- Closes the end of a slide's box away from the motor, and is taken off for each greasing.
- Datum: box centreline and machine base.
- End block behind it: 60 mm wide, up to height 66.5, with M3 threads 6 mm deep at x ±27, heights 15 and 59. Its through openings, one of 16 mm and four of 8 mm, lie between x ±18 and must be shut.
- Side covers beside the block: 3 mm walls, outsides 66 mm apart, tops at 68 with 2.5 mm corner radii. Their raw sawn ends must be hidden.
- A nameplate of 40 x 14 mm sticks to its outside, centred at height 25.
- Only the rail may stand on the base.
- Slight suction inside; no other load.
- Cleanroom, wiped with alcohol.
- One per slide, 300 slides a year.

With no real load, the plate only has to cover, stay flat and come off easily. It is laser cut from 3 mm aluminium 5052-H32. Tumbling takes off the burrs that would catch a wiping cloth, and anodising protects it.

The outline is that of the box: 66 mm wide, up to height 68, with 2.5 mm radii at the top corners. It therefore covers the sawn ends of both side covers. The lower edge stops 0.5 mm above the base, which leaves the rail to stand alone.

Four plain 3.4 mm holes match the block's threads. They need no countersink, because screw heads may stand outside here; the laser thus finishes every feature in one pass. The holes lie at x ±27, clear of the nameplate, which ends at x ±20. The middle is unbroken and shuts all five openings.

CAD program (build123d, mm):

```python
"""End plate, lying flat: x runs from the box's centreline, y is the height above the machine base, and the outside is at z = 3."""

import math
from collections import namedtuple
from build123d import *

CLEAR = {3: 3.4, 4: 4.5, 5: 5.5, 6: 6.4}
Taps = namedtuple("Taps", "d depth way at")  # way: out of the face; at: the mouths
UP = (0, 0, 1)
NEAR = (0, -1, 0)
SIDES = (-1, 1)


def pair(x, y, z):
    """A point and its mirror image across the slide's middle."""
    return [(side * x, y, z) for side in SIDES]


BODY_W = 66
BODY_H = 68
PLATE_T, CORNER_R = 3, 2.5  # the plate's thickness; the radius of its top corners
SKIRT = 0.5  # only the rail stands on the base
END_SCREW_X, END_SCREW_Z = 27, (15, 59)
RAIL_Y = 20
END_BLOCK_L = RAIL_Y - PLATE_T
END_PLATE_TAPS = Taps(3, 6, NEAR, [p for z in END_SCREW_Z for p in pair(END_SCREW_X, -END_BLOCK_L, z)])
FROM_EDGE = (Align.CENTER, Align.MIN)


def facing(way, points):
    """A place at each point, with its z axis along way."""
    return [Plane(point, z_dir=way).location for point in points]


def turned(profile):
    """The solid of revolution of (radius, z) points."""
    with BuildPart(mode=Mode.PRIVATE) as solid:
        with BuildSketch(Plane.XZ):
            Polygon(*profile, align=None)
        revolve(axis=Axis.Z)
    return solid.part


def drill_point(d):
    return d / 2 / math.tan(math.radians(59))


def holes(way, points, steps, lead_in=0, point=False):
    """Cuts a stepped hole, [(diameter, depth), ...], at each point of the part being built."""
    profile, top = [(0, 0)], 0
    for d, depth in steps:
        profile += [(d / 2 + lead_in, 0), (d / 2, -lead_in)] if lead_in and not top else [(d / 2, -top)]
        profile.append((d / 2, -depth))
        top = depth
    tool = turned(profile + [(0, -top - point * drill_point(steps[-1][0]))])
    add([place * tool for place in facing(way, points)], mode=Mode.SUBTRACT)


def end_sketch():
    """The outline of the box."""
    with BuildSketch(mode=Mode.PRIVATE) as outline:
        with Locations((0, SKIRT)):
            Rectangle(BODY_W, BODY_H - SKIRT, align=FROM_EDGE)
        fillet(outline.vertices().group_by(Axis.Y)[-1], CORNER_R)
    return outline.sketch


with BuildPart() as plate:
    extrude(end_sketch(), amount=PLATE_T)
    holes(UP, [(x, z, PLATE_T) for x, _, z in END_PLATE_TAPS.at], [(CLEAR[3], PLATE_T)])

result = plate.part
```
